Keep a plastic oil tank from sliding along its shelf on an indoor truck. The tank is 240 mm long, 310 wide and 260 high, with all edges rounded to 30 mm, and weighs 16 kg full. A strap across its middle holds it down and sideways, but not lengthwise. One stop goes at each end, so 300 are made a year; the steel shelf is 8 mm thick and runs on only 9 mm beyond the tank at one end. Reckon with bumps of 2 g, or 320 N on one stop. The tank must still lift out upward once its strap is off.

A short upright plate at each end is enough, since the strap does the rest. It is a piece of S235 flat bar, 100 × 50 × 6, sawn and welded on edge to the shelf, and placed 0.2 from the tank at the tight end and 4 from it at the other, where the shelf runs on 29. With 0.2 at both ends the tank would jam instead of lifting out: it is polyethylene, which grows by about 0.15 mm per metre and degree, so oil 40 degrees warmer makes it 240 × 0.00015 × 40 = 1.4 longer, and moulding can add 1%, or 2.4. That makes 3.8, against 0.4 of room in all; with 4 at one end there is 4.2. A cold tank can shift that far, which its hoses take up.

The height follows from the tank's rounded edge. Its end wall is only flat from 30 up, so a stop 50 high bears on 20 of flat wall; one under 30 would meet only the curve, and the tank could ride up it.

At 6 thick it leaves 2.8 of shelf outside it at the tight end. The push acts about 40 up: 320 × 40 / (100 × 6² / 6) = 21 MPa at the foot. The 100 of width spreads the push on the plastic wall.

The part in FreeCAD (millimetres):

```python
"""Tank stop, drawn lying flat: its height on the shelf runs along y."""

import FreeCAD as App
import Part
from FreeCAD import Vector

TANK_STOP = (100, 50, 6)  # one is welded 0.2 from the tank and the other 4, so that a warm tank still lifts out


def flat_bar(long, wide, t):
    """A length of flat bar along x, its middle at the origin and its underside on z = 0."""
    return Part.makeBox(long, wide, t, Vector(-long / 2, -wide / 2, 0))


result = flat_bar(*TANK_STOP)
Part.show(result)
```
